Twelve magnets have to be carried round a stationary bearing boss. Zero is the magnets' rear end, and forward is positive.

The magnets form a ring 30 mm long with a bore of 68 mm before their 0.015 mm of nickel plating, and are glued on. The carrier must also close their magnetic circuit: between neighbours runs half a pole's flux, about 0.22 mWb. The shaft is 17.02 mm across, with a shoulder at 11, a circlip groove that ends at −8, and a 5 x 5 x 16 key between them. The fixed boss, 50 mm across with a bore of 40 mm, comes in from the front as far as 9. A flat plastic ring will lie against the front ends of carrier and magnets.

Normal torque is 3.7 N m; braking peaks at 26 N m. Speed reaches 1,800 rpm, and the gap outside the magnets' sleeve is 0.5 mm, so it must run true. Damp, salty air. 2,000 pieces a year.

The flux needs iron, so the carrier is a cup of S235 steel. It is forged near its shape, which saves turning the hollow out of solid bar, then turned, zinc plated against the damp, and ground last in the bore and on the rim. About 0.008 mm of zinc on each side of the bore would nearly double its grip; the shaft covers the bare steel in the bore. On the rim the glue must cover it all, also the 2.6 mm or so that lies open between neighbouring magnets, or rust would creep under them.

The hollow has 5° of forging draft. Its wall grows from 4 mm at the mouth to 6.3 mm at the 3.5 mm web, about 136 mm² in section: 0.22 mWb gives 1.6 T, which this steel still carries. The mouth is 60 mm across, and the fixed boss stays at least 3 mm clear all the way in.

The hub is 28 mm across and runs from −8 to 11, between circlip and shoulder. Its 17 mm bore grips the shaft by 0.02 mm, which centres it. The key takes the 26 N m at about 110 MPa, half the steel's yield point. The rim is ground to 67.92 mm, true to the bore, and leaves 0.04 mm, of which the magnets' nickel takes 0.015 mm and the glue 0.025 mm.

CAD program (build123d, mm):

```python
"""Magnet carrier. A steel cup that reaches over the fixed bearing boss and closes the magnets' flux."""

import math
from build123d import *

LEAD_IN = 0.5
EDGE = 0.3
SHAFT_D = 17
BOSS_D = 50
STATOR_X = 35
STACK = 30
MAGNET_BORE = 68
MAGNET_GLUE = 0.04
CARRIER_D = MAGNET_BORE - 2 * MAGNET_GLUE
CARRIER_BORE, CARRIER_WEB, CARRIER_HUB_D, FORGE_DRAFT, FORGE_FILLET = 60, 3.5, 28, 5, 3
CARRIER_X = 27
SHOULDER_X = 46
KEY = 5
KEYWAY_TOP = 10.8


def outline(corners, plane=Plane.XY):
    """A polygon; a third number rounds that corner."""
    with BuildSketch(plane) as sketch:
        Polygon(*[corner[:2] for corner in corners], align=None)
        for u, v, *radius in corners:
            if radius and radius[0]:
                fillet(sketch.vertices().sort_by_distance((u, v, 0))[0], radius[0])
    return sketch.sketch


def half_section(corners, zero=0):
    """Radius and height of what is revolved about Z; zero is the height of the piece's origin."""
    return outline([(r, z - zero, *rest) for r, z, *rest in corners], Plane.XZ)


def lean(length, angle):
    return length * math.tan(math.radians(angle))


def keyed_bore():
    with BuildSketch() as sketch:
        Circle(SHAFT_D / 2)
        Rectangle(KEYWAY_TOP, KEY, align=(Align.MIN, Align.CENTER))
    return sketch.sketch


def carrier_hollow():
    """The forged room between the carrier's hub and its rim."""
    hub, top = SHOULDER_X - STATOR_X, STACK + 5
    wall = [(CARRIER_BORE / 2 + lean(z - STACK, FORGE_DRAFT), z) for z in (CARRIER_WEB, top)]
    boss = [(CARRIER_HUB_D / 2 - lean(z - hub, FORGE_DRAFT), z) for z in (CARRIER_WEB, top)]
    return half_section([boss[1], (*boss[0], FORGE_FILLET), (*wall[0], FORGE_FILLET), wall[1]])


back, hub, bore, boss, rim = CARRIER_X - STATOR_X, SHOULDER_X - STATOR_X, SHAFT_D / 2, CARRIER_HUB_D / 2, CARRIER_D / 2
with BuildPart() as part:
    revolve(half_section([
        (bore, back), (boss - LEAD_IN, back), (boss, back + LEAD_IN), (boss, 0),
        (rim - EDGE, 0), (rim, EDGE), (rim, STACK - EDGE), (rim - EDGE, STACK), (BOSS_D / 2, STACK),
        (BOSS_D / 2, hub), (bore + LEAD_IN, hub), (bore, hub - LEAD_IN)]), Axis.Z)
    revolve(carrier_hollow(), Axis.Z, mode=Mode.SUBTRACT)
    extrude(keyed_bore(), amount=hub, both=True, mode=Mode.SUBTRACT)

result = part.part
```
